- We need a cover for the lower end of a crane's pivot shaft, where the shaft comes out under a welded steel arm. It keeps dust and oil off the shaft's end and hides the weld.
- Datum: the arm's underside, on the shaft's axis.
- Shaft: 60 mm across, ending 5 mm below the datum. Its end has a central M5 thread, 14 mm deep.
- Weld: a 4 mm fillet runs round the shaft against the arm.
- Arm: the underside is flat for 75 mm across its width, centred on the shaft. Its height against the shaft's end varies a little with the tube's wall.
- Motion: the cap turns with shaft and arm, and nothing rubs on it.
- Load: its own weight only.
- Surroundings: indoors, with grinding dust and oil mist, at least 2.5 m above the floor.
- Quantity: 300 a year.

Nothing loads this cover, so it can be plastic. Black acetal stands up to oil mist and needs no paint. At 300 a year a mould would not pay, so the cap is turned from bar.

It is a disc 74 across and 8 thick, with a recess 70 across and 3 deep. The recess leaves 5 all round the 60 shaft, which clears the 4 fillet with 1 to spare. The rim round it is 2 thick, and at 74 the cap stays within the arm's 75 flat.

The recess floor seats on the shaft's end, and the rim stops 2 short of the arm. If the rim touched first, a variation in the tube's wall could hold the cap off its seat. The gap faces sideways, under the arm.

One M5 × 16 countersunk screw holds it. The 5 thick floor takes the countersink and leaves 11 of screw in the 14 deep thread. The head lies flush, and the outer edge has a 1 mm chamfer.

The part in CadQuery (millimetres):

```python
"""Bottom cap, drawn upside down: z = 0 is the arm's underside, and z points down, away from the arm."""

import cadquery as cq

EDGE = 1  # chamfer on machined edges
STUB_D = 60
SHAFT_STUB = 5
BEAD = 5  # room for the shaft's fillet weld
CAP_GAP = 2  # the cap is screwed to the shaft's end and stands clear of the arm
BOTTOM_CAP_D, BOTTOM_CAP_H = 74, 10
CAP_HOLE = 5.5
CAP_SINK = 11.2

d = BOTTOM_CAP_D
height = BOTTOM_CAP_H
boss = STUB_D
seat = SHAFT_STUB

recess = cq.Workplane("XY").circle(boss / 2 + BEAD).extrude(seat)

cap = (
    cq.Workplane("XY", origin=(0, 0, CAP_GAP))
    .circle(d / 2)
    .extrude(height - CAP_GAP)
    .faces(">Z")
    .edges()
    .chamfer(EDGE)
    .cut(recess)
    .faces(">Z")
    .workplane()
    .cskHole(CAP_HOLE, CAP_SINK, 90)
)

result = cap
```
